In a prosthetic elbow, a screw nut slides 35 mm along the forearm and pushes on two links. As the arm folds, the links also push the nut sideways. One roller on each side passes that push to the frame, and keeps the nut centred between the frame plates.

Measured outward from the forearm's middle plane: the link's outer face is at 15.25 mm, and the aluminium frame plate reaches from 20 to 22.5 mm. Its slot is 8 mm wide. The nut's steel trunnion is 4.97 mm across and ends at 22.3 mm. Wires pass just outside the plate, so nothing may stand beyond 22.5.

The worst push is 580 N on each roller, at rest with the elbow fully bent and holding 24 N m. Grease only at assembly. Forty a year.

The roller turns straight on a steel trunnion with little grease, so phosphor bronze saves a separate bush. It is turned and reamed in one piece.

Its outer part is 7.9 mm across, 0.1 less than the slot, so that it touches one flank and rolls. It ends at 22.3 mm, inside the plate's face. The inner part is a 10 mm shoulder from 15.4 to 19.9 mm. That shoulder is too big for the slot: it runs 0.1 mm off the plate and centres the nut, and its other face keeps the link on the trunnion with 0.15 mm of play.

If only the 2 mm between the plate's face and the end chamfer bear, the bore sees 580/(5 × 2) = 58 MPa, which bronze takes at rest. The contact with the slot is the weaker side. A 3.95 mm radius on flat aluminium, with 290 N per millimetre, gives over 1,000 MPa of contact pressure, enough to leave a dent in the slot. The roller bears the same pressure, and its bronze generally yields before the plate's 7075-T6, so it can get a flat too. Both have to be tested.

CAD program (build123d, mm):

```python
"""Guide roller."""

from build123d import *

LEAD_IN = 0.3
SLIP = 0.02
PIVOT_D = 5
FRAME_X = 20


def outline(*corners):
    """A polygon; a corner's third number rounds it."""
    with BuildSketch(mode=Mode.PRIVATE) as sketch:
        points = [c[:2] for c in corners]
        turn = sum(a[0] * b[1] - a[1] * b[0] for a, b in zip(points, points[1:] + points[:1]))
        Polygon(*(points if turn > 0 else points[::-1]), align=None)
        for corner in corners:
            if len(corner) > 2:
                fillet(sketch.vertices().sort_by_distance((*corner[:2], 0))[0], corner[2])
    return sketch.sketch


def broken(profile):
    """A turned profile (diameter, z, chamfer) as points (radius, z)."""
    points, corners = [], [Vector(p[0] / 2, p[1]) for p in profile]
    for k, (p, corner) in enumerate(zip(profile, corners)):
        near = (corners[k - 1], corners[(k + 1) % len(corners)])
        points += [corner + (other - corner).normalized() * p[2] for other in near] if len(p) > 2 else [corner]
    return [(p.X, p.Y) for p in points]


def turned(profile, places=(Location(),), mode=Mode.ADD):
    half = Plane.XZ * outline(*broken(profile))
    for place in places:
        revolve(place * half, Axis.Z.located(place), mode=mode)


GUIDE_ROLLER = [(PIVOT_D + SLIP, 15.4, LEAD_IN), (10, 15.4, LEAD_IN), (10, FRAME_X - 0.1), (7.9, FRAME_X - 0.1), (7.9, 22.3, LEAD_IN), (PIVOT_D + SLIP, 22.3)]
profile = GUIDE_ROLLER

with BuildPart() as part:
    turned(profile)

result = part.part
```
